- With the power off, users turn a router's ball screws by hand to move an axis; one turn is 5 mm. Two axes have this knob.
- Screw end: 6 mm across and 8 mm long, with a flat 0.5 mm deep, beyond a 12 mm shoulder.
- A lock nut, 22 mm across, ends 0.5 mm before that shoulder and turns with the screw.
- Turning takes about 0.1 N m, against the motor's detent and the drag of nut and bearings.
- Under power the knob spins in the open at up to 800 rpm, so nothing on it may catch a sleeve or finger.
- Other parts leave 19 mm round the axis.
- It must come off so that the bearings can be changed.
- Oily, dusty hands. 1,600 a year.

Fingertips have to deliver 0.1 N m. At 26 mm across, that takes 0.1/0.013 = 8 N at the rim, which also stays well inside the 19 mm radius allowed.

The knob is turned from 6061 bar and is 10 mm long, 2 mm more than the screw's end, which therefore ends inside it. A 6 mm bore goes right through. The hub, 18 mm across and 2.5 mm long, rests on the shoulder and keeps the wider rim 3 mm off the lock nut.

An M3 set screw presses on the flat, so the knob cannot slip round and comes off with one key. It is 10 mm long and ends 0.5 mm below the rim. With the rim's edges chamfered 0.8 mm, nothing stands out to catch when the motor drives the screw.

The part in CadQuery (millimetres):

```python
"""Hand knob."""

import cadquery as cq

KNOB_END_D = 6
KNOB_D, KNOB_L, KNOB_HUB_D, KNOB_HUB_L, KNOB_SCREW_Z = 26, 10, 18, 2.5, 5.5


def half_section(*points):
    """(diameter, height) corners of a turned piece."""
    return cq.Workplane("XZ").polyline([(d / 2, z) for d, z in points]).close()


def seat(body, d, lead=0.5):
    """A bore with a lead-in."""
    return body.faces("<Z").workplane(origin=(0, 0, 0)).cskHole(d, d + 2 * lead, 90)


knob = (
    half_section((0, 0), (KNOB_HUB_D, 0), (KNOB_HUB_D, KNOB_HUB_L), (KNOB_D, KNOB_HUB_L), (KNOB_D, KNOB_L), (0, KNOB_L))
    .revolve(360, (0, 0, 0), (0, 1, 0))
    .edges("%CIRCLE")
    .edges(cq.selectors.RadiusNthSelector(-1))
    .chamfer(0.8)
)
knob = seat(knob, KNOB_END_D)

screw = (
    cq.Workplane("YZ", origin=(KNOB_D / 2, 0, KNOB_SCREW_Z))
    .circle(3 / 2)
    .extrude(-KNOB_D / 2)
)

result = knob.cut(screw)
```
